Front half of a white exhibit table, seen and touched by visitors. Datum: the figure's axis, y to the back, top face.
- It covers x ±950, from a curved front edge at y −1020 to the joint at −50, and leaves an opening x ±432 from about y −210 for the figure.
- Two tray slides at x ±318: a flush strip 130 mm wide, y −752 to −232, with blades passing up to 68 mm from its middle. Trim covers most of the edges.
- Supporting tubes, 38 mm wide: x 0 and ±160, these only from y −690 to −270, and x ±560. Supporting tubes, 25 mm wide: x ±865, y −912, and on each side y −760 and −90 between x 560 and 865. Holding points: (±480, −912), (±820, −760), (±820, −90). Locating holes in the stand at (0, −670) and (0, −290).
- Two 22 mm buttons, two 16 mm lamps and a stop button whose thread suits panels up to 5 mm.
- Two magnetic switches sense through the top at (−423.5, −850) and (212.5, −850).
- 300 N leaning load; 15 to 30 °C.
- No fastener may show. Two yearly.

White all through, so scratches can be polished out: that speaks for acrylic, laser-cut from 12.7 mm sheet. The bridge between a track slot's end and the opening, 43 mm at its narrowest, is the weak spot and needs a load test. Beside a slot the top overhangs the tube at x 560 by 153 mm. 300 N there gives 8.5 MPa in a strip 200 mm wide.

Acrylic moves with temperature, 0.35 mm between the middle line and a track over 15 K. So the two dowels that locate the top sit on the middle line, and growth spreads evenly to both sides. The slots are 140 mm wide, and most of their edges stay hidden under the trim.

Nothing pierces the face for fixing. Threaded inserts, dowels and magnetic switches sit in blind holes drilled 9 mm from below, which leave about 2 mm over the drill's point.

The stop button's thread is too short for this sheet, so a 48.2 mm hole takes a thinner disc that is cemented in flush.

The model, in build123d:

```python
"""Table front."""

import math
from build123d import *

TOP_T = 12.7
TRAY_X, TRAY_Y = 318, -400  # middle of the sheet, tray at home
TRAY_OUT = 365
DOWEL = (6, 16)
DRILL_POINT = 0.3  # of the diameter
GLUE = 0.1  # bond line
UP = (Align.CENTER, Align.CENTER, Align.MIN)
CUT = Mode.SUBTRACT
CENTRE = [(0, 0)]


def grid(xs, ys):
    return [(x, y) for x in xs for y in ys]


def both(value, about=0):
    return about - value, about + value


def rod(diameter, low, high, at=CENTRE, plane=Plane.XY, mode=Mode.ADD):
    """Round bosses from low to high along the plane's normal."""
    with Locations(*[plane.location * Pos(x, y, low) for x, y in at]):
        Cylinder(diameter / 2, high - low, align=UP, mode=mode)


def bore(diameter, low, high, at=CENTRE, plane=Plane.XY):
    rod(diameter, low, high, at, plane, CUT)


def block(xs, ys, zs, mode=Mode.ADD):
    with Locations((min(xs), min(ys), min(zs))):
        Box(abs(xs[1] - xs[0]), abs(ys[1] - ys[0]), abs(zs[1] - zs[0]), align=Align.MIN, mode=mode)


def layer(sketch, low, high, plane=Plane.XY, mode=Mode.ADD, taper=0):
    """Extrudes a sketch from low to high along the plane's normal."""
    extrude(sketch.moved(plane.offset(low).location), amount=high - low, dir=plane.z_dir, taper=taper, mode=mode)


def drilled(diameter, face, depth, at):
    """Blind holes up from a face, ending in the drill's point."""
    for x, y in at:
        turned([(0, 0), (diameter / 2, 0), (diameter / 2, depth), (0, depth + DRILL_POINT * diameter)], CUT, Pos(x, y, face))


def outline(points, radius=0):
    """A closed sketch; a third number in a point rounds that corner."""
    with BuildSketch(mode=Mode.PRIVATE) as shape:
        with BuildLine():
            Polyline(*[p[:2] for p in points], close=True)
        make_face()
        for p in points:
            if r := (p[2] if len(p) > 2 else radius):
                fillet(shape.vertices().sort_by_distance((*p[:2], 0))[0], r)
    return shape.sketch


def rounded_box(xs, ys, radius):
    return outline([(xs[0], ys[0]), (xs[1], ys[0]), (xs[1], ys[1]), (xs[0], ys[1])], radius)


def path(*stops):
    """A closed sketch through the stops; a pair of points is an arc through the first to the second."""
    with BuildSketch(mode=Mode.PRIVATE) as shape:
        with BuildLine():
            here = stops[0]
            for stop in stops[1:]:
                if isinstance(stop[0], tuple):
                    ThreePointArc(here, *stop)
                    here = stop[1]
                else:
                    Line(here, stop)
                    here = stop
            if math.dist(here, stops[0]) > 1e-6:
                Line(here, stops[0])
        make_face()
    return shape.sketch


def turned(section, mode=Mode.ADD, at=Location(), arc=360):
    """Revolves a half section of (radius, height) points, or a sketch of one, about z."""
    sketch = section if isinstance(section, Sketch) else outline(section)
    revolve(sketch.moved(at * Plane.XZ.location), Axis.Z.located(at), arc, mode=mode)


TOP_HALF, TOP_FRONT, TOP_BACK, TOP_JOINT = 950, (-1020, -800), (640, 420), -50
OPENING_HALF = 432
OPENING_FRONT = (-210, -138)
OPENING_BACK = (95, 62)
OPENING_CORNER = 30
WELLS = grid(both(660), [212])
WELL_D = 127
BUTTONS, PILOT_LAMPS = grid(both(100), [-788]), grid(both(205), [-768])
STOP_BUTTONS = [(0, -875), (-55, 280)]  # between the trays' outer ends, and for the staff behind the figure
TABLE_CAPS, TABLE_CAP_D = [(-680, 340), (335, 495)], 20
INSERT = (4, 5, 8)
INSERT_DEPTH = 9
TOP_DOWELS = grid([0], (-670, -290))
BUTTON_HOLE, PILOT_LAMP_HOLE = 22.3, 16.3
BUTTON_SEAT = 48
TRACK_HALF = 69
TRACK_Y = (-754, -230)
EDGE_RAILS = (-912, 535)
OUTRIGGERS = (-760, TOP_JOINT - 40, TOP_JOINT + 40, 380)
EDGE_SCREW_X, WING_SCREW_X = 480, 820
TOP_SCREWS = grid(both(EDGE_SCREW_X), EDGE_RAILS) + grid(both(WING_SCREW_X), OUTRIGGERS)


def curved_box(half, front, back, corner):
    with BuildSketch(mode=Mode.PRIVATE) as shape:
        add(path((-half, front[1]), ((0, front[0]), (half, front[1])), (half, back[1]), ((0, back[0]), (-half, back[1]))))
        fillet(shape.vertices(), corner)
    return shape.sketch


def opening():
    return curved_box(OPENING_HALF, OPENING_FRONT, OPENING_BACK, OPENING_CORNER)


def on_half(points, part):
    return [(x, y) for x, y in points if (y < TOP_JOINT) == (part == "front")]


def keep_half(part):
    block(both(1100), (TOP_JOINT, 1100 if part == "front" else -1100), both(TOP_T), CUT)


FRAME_SIZE = (225, 300)
FRAME_RAIL = 14
FRAME_MAGNET, FRAME_SWITCH = ((FRAME_RAIL - FRAME_SIZE[0]) / 2, -85), (6, 20)
FRAME_SWITCHES = grid(both(TRAY_X, FRAME_MAGNET[0]), [TRAY_Y - TRAY_OUT + FRAME_MAGNET[1]])
part = "front"

with BuildPart() as top:
    layer(curved_box(TOP_HALF, TOP_FRONT, TOP_BACK, 300), -TOP_T, 0)
    keep_half(part)
    layer(opening(), -TOP_T, 0, mode=CUT)
    bore(BUTTON_SEAT + 2 * GLUE, -TOP_T, 0, on_half(STOP_BUTTONS, part))
    drilled(INSERT[1], -TOP_T, INSERT_DEPTH, on_half(TOP_SCREWS, part))
    if part == "front":
        for x in both(TRAY_X):
            layer(rounded_box(both(TRACK_HALF + 1, x), TRACK_Y, 2), -TOP_T, 0, mode=CUT)
        bore(BUTTON_HOLE, -TOP_T, 0, BUTTONS)
        bore(PILOT_LAMP_HOLE, -TOP_T, 0, PILOT_LAMPS)
        drilled(FRAME_SWITCH[0] + GLUE, -TOP_T, INSERT_DEPTH, FRAME_SWITCHES)
        drilled(DOWEL[0] + GLUE, -TOP_T, INSERT_DEPTH, TOP_DOWELS)
    else:
        bore(WELL_D + 0.4, -TOP_T, 0, WELLS)
        bore(TABLE_CAP_D + 2 * GLUE, -TOP_T, 0, TABLE_CAPS)

result = top.part
```
